This lid closes the oil sump of a vacuum pump from below and carries the oil pump's foot.

Positions in mm from the middle of the sump's opening:
- Opening 35 × 58, corner radius 6.5, in a flat underside of 48 × 84.
- Threads in the underside: M3, 8 deep, at (±14, ±37.5).
- Oil pump: a foot of 8 mm diameter at (9, 5.5) stands on the lid, level with the underside.
- Inside: perfluorinated oil at about 1 hPa. Outside: air. No leaks.
- The user must be able to empty the sump through the lid with a standard M10 × 1 screw plug, head 14 mm, with a 10 × 1.5 O-ring.
- Needed: 600 a year.

Air presses the lid on: 40 × 64 mm inside the seal × 0.1 MPa = 256 N. The four M3 screws squeeze the seal before the air does and hold the lid when the sump is vented. Countersinks keep their heads flush.

The drain plug sets the thickness. In a 5 mm plate, the 1.14 mm recess for its O-ring leaves 3.86 mm of thread. The plug is relieved for 2 mm under its head, so three turns hold it. The hole sits at (−4, 12), 14.5 mm from the middle of the pump's foot.

A groove 2.8 mm wide and 1.5 mm deep squeezes a 2 mm cord by 25%. It runs just outside the opening and passes 2.8 mm inside the screw holes. The outline matches the underside, 48 × 84 mm. The lid is milled from aluminium 6061-T6 and anodised.

The model, in build123d:

```python
"""Sump lid."""

from collections import namedtuple
from math import dist
from build123d import *

EDGE_BREAK = 0.3  # for edges that a hand meets; the lid's are drawn sharp, so break them when deburring
Thread = namedtuple("Thread", "d pitch seal cord", defaults=(0, 1.5))  # seal, cord: its O-ring
M10F = Thread(10, 1, 10)
OIL_W = 84
LID_T = 5
LID_W = 48
LID_SEAL = (40, 64, 9.5)
LID_GROOVE = (2.8, 1.5)
FLIP = Rot(180, 0, 0)
LID_BOLTS = [Pos(x, y) * FLIP for x in (-14, 14) for y in (-37.5, 37.5)]
LID_DRAIN = Pos(-4, 12, -LID_T) * FLIP
Drilling = namedtuple("Drilling", "places d depth thread tapped flat lead_in", defaults=(None, 0, False, None))


def on(base, places):
    return [base * place for place in places]


def tapped(places, thread, depth, beyond=3):
    return Drilling(places, round(thread.d - thread.pitch, 1), depth + beyond, thread, depth)


def seat(places, d, depth, above=0):
    """A flat-bottomed counterbore or spot face, begun `above` its place."""
    return Drilling([p * Pos(0, 0, above) for p in places], d, depth + above, flat=True)


def port(places, thread, depth, beyond=3):
    """A tapped port with a recess for the O-ring under its plug's head."""
    return [seat(places, thread.seal + 2 * thread.cord, 0.76 * thread.cord), tapped(places, thread, depth, beyond)]


LID_HOLES = port([LID_DRAIN], M10F, LID_T + 2, 1)


def drill(table):
    """Cuts a table of holes into the part that is being built."""
    for hole in table:
        r = hole.d / 2
        mouth = [(hole.thread.d / 2, 0), (hole.thread.d / 2, -hole.tapped), (r, -hole.tapped)] if hole.thread else [(r, 0)]
        mouth = [(r + hole.lead_in[0], 0), (r, -hole.lead_in[1])] if hole.lead_in else mouth
        point = 0 if hole.flat or r > 13 else 0.6 * r
        cutter = Solid.revolve(half_section((0, 0), *mouth, (r, -hole.depth), (0, -hole.depth - point)), 360, Axis.Z)
        add([place * cutter for place in hole.places], mode=Mode.SUBTRACT)


def break_corners(section, corners):
    chamfer([v for v in section.vertices() if any(dist((v.X, v.Y), corner) < 0.01 for corner in corners)], EDGE_BREAK)


def half_section(*corners, broken=()):
    """The half section of a round piece, from (radius, z) corners."""
    with BuildSketch(Plane.XZ, mode=Mode.PRIVATE) as section:
        Polygon(*corners, align=None)
        if broken:
            break_corners(section, broken)
    return section.sketch.face()


with BuildPart() as lid:
    with BuildSketch():
        RectangleRounded(LID_W, OIL_W, 3)
    extrude(amount=-LID_T)
    with BuildSketch():
        for grow, mode in ((LID_GROOVE[0], Mode.ADD), (-LID_GROOVE[0], Mode.SUBTRACT)):
            RectangleRounded(LID_SEAL[0] + grow, LID_SEAL[1] + grow, LID_SEAL[2] + grow / 2, mode=mode)
    extrude(amount=-LID_GROOVE[1], mode=Mode.SUBTRACT)
    with Locations(on(Pos(0, 0, -LID_T), LID_BOLTS)):
        CounterSinkHole(1.7, 3.36, counter_sink_angle=90)
    drill(LID_HOLES)

result = lid.part
```
